Please design the cover that closes the cable room of a robot's base from below. The base is an iron casting that stands flat on a floor plate. Its underside has a round recess, 310 mm across and 8 mm deep, around an opening of 280 mm. Six M5 threads, 8 mm deep, lie evenly on a 296 mm circle in the recess's floor. Nothing may stand below the casting's underside, or the robot will rock. The cover carries no load but its own weight; it keeps grinding dust and damp away from the leads, and liquid gasket seals it. It goes on before the robot is set down and is hardly ever removed. We need 400 a year.

The depth of the recess settles the thickness. An M5 socket head is 5 mm high, so of the 8 mm only 3 are left for the sheet and a gap to the floor. I take 2 mm, which keeps the heads 1 mm clear.

With no load to carry, plain DC01 sheet is enough, laser cut and powder coated against damp. The disc is 308 mm across, so it drops into the 310 mm recess with 1 mm to spare all round and overlaps the opening by 14 mm for the gasket. Six 5.5 mm holes on the 296 mm circle leave 3.25 mm of metal to the edge, enough for screws that only hold up a cover. It stays flat: a bent rim would use up height and add an operation.

The part in CadQuery (millimetres):

```python
"""Bottom plate."""

import cadquery as cq

CLEAR = {3: 3.4, 4: 4.5, 5: 5.5, 6: 6.6, 8: 9, 10: 11}

BOTTOM_D = 310

result = (
    cq.Workplane("XY")
    .circle(BOTTOM_D / 2 - 1)
    .extrude(2)
    .faces(">Z")
    .workplane()
    .polarArray(296 / 2, 0, 360, 6)
    .hole(CLEAR[5])
)
```
